Small padded ears go on the front of a furry cat toy. Each ear has two layers that meet at a flat seam, one the mirror image of the other. You're designing one layer; 400,000 are needed a year.

Put the origin at the ear's root, on the seam plane, with x toward the tip. The ear is held only at its root, in an opening of the fur cover that is 12 mm wide and 6 mm high and shared by both ears. The way into that opening lies 58° off the ear's own line, since the ears splay outward. A decorative patch, 12.6 × 4.1 mm and 1.5 mm thick, is sewn on the ear's face along x, and should look sunk in. The ears should read as round and plump from standing height, feel soft and keep their shape after being chewed.

To look plump without loose filling, the layer is foam-backed plush, 1.5 mm thick, stretched over a shallow pad, pressed into its hollows by a matching stamp, heat-set and trimmed at the seam. The pad has no undercuts, so the cloth lifts straight off.

The outline grows from a 6.6 mm wide root to a round end 21 mm wide, with its tip 23.5 mm from the root. Each layer rises 2.8 mm, so a pair makes an ear 5.6 mm thick with rounded edges.

An oval dish, 1.2 mm deep with a floor of 13 × 5.5 mm, takes the patch and leaves it only 0.3 mm proud. A shallow crease runs from the root into the dish.

A tab, 5.2 mm wide, leaves the root at 58° to the ear's line. With its mirrored partner it is 3.6 mm thick, so two ears' tabs, 10.4 mm together, fit the 12 mm opening and can be sewn in there.

The part in build123d (millimetres):

```python
"""Ear. One of an ear's two plies of foam-backed plush, which are overcast edge to edge."""

import math
from build123d import *

EAR_L, EAR_W, EAR_ROOT_W, EAR_H, EAR_T = 23.5, 21, 6.6, 5.6, 1.5
EAR_DISH, EAR_FLOOR, EAR_DISH_DEPTH, EAR_DISH_X = (16, 10.5), (13, 5.5), 1.2, 11.5
CREASE_R, CREASE_DEPTH = 1, 0.7
TAB_L, TAB_W, TAB_H = 5, 5.2, 3.6
EAR_SPLAY = 58


def ear_cushion(inset):
    """The upper half of an ear, along X, or the room so far inside it. It is dished where the stitching of its patch draws the plies together."""
    tip_r, root_r, centre = EAR_W / 2 - inset, EAR_ROOT_W / 2 - inset, EAR_L - EAR_W / 2
    flare = math.asin((tip_r - root_r) / centre)
    with BuildPart() as tab:  # it runs into the fur cover's opening, and is sewn in there
        with BuildSketch():
            end = Vector(-TAB_L, 0).rotate(Axis.Z, -EAR_SPLAY)
            SlotCenterPoint(end / 2, end, TAB_W - 2 * inset)
        extrude(amount=TAB_H / 2 - inset, both=True)
        fillet(tab.edges().filter_by(Plane.XY), TAB_H / 2 - inset - 0.1)
    with BuildPart() as cushion:
        with BuildSketch():
            with BuildLine():
                for side in (1, -1):
                    Line(*[(x - r * math.sin(flare), side * r * math.cos(flare)) for x, r in ((0, root_r), (centre, tip_r))])
                CenterArc((centre, 0), tip_r, -90 - math.degrees(flare), 180 + 2 * math.degrees(flare))
                CenterArc((0, 0), root_r, 90 + math.degrees(flare), 180 - 2 * math.degrees(flare))
            make_face()
        extrude(amount=EAR_H / 2 - inset, both=True)
        fillet(cushion.edges().filter_by(Plane.XY), EAR_H / 2 - inset - 0.1)
        add(tab)
        split(bisect_by=Plane.XY)
        for z, (long, wide), grow in ((EAR_H / 2 + 0.1, EAR_DISH, 0.4), (EAR_H / 2 - EAR_DISH_DEPTH, EAR_FLOOR, 0.2)):
            with BuildSketch(Plane.XY.offset(z - inset)):
                with Locations((EAR_DISH_X, 0)):
                    Ellipse(long / 2 + grow * inset, wide / 2 + grow * inset)
        loft(mode=Mode.SUBTRACT)
        # The crease from the root to the dish
        with Locations((0, 0, EAR_H / 2 + CREASE_R - CREASE_DEPTH)):
            Cylinder(CREASE_R + inset, 2 * EAR_DISH_X, rotation=(0, 90, 0), mode=Mode.SUBTRACT)
    return cushion.part


with BuildPart() as ply:
    add(ear_cushion(0))
    add(ear_cushion(EAR_T), mode=Mode.SUBTRACT)

result = ply.part
```
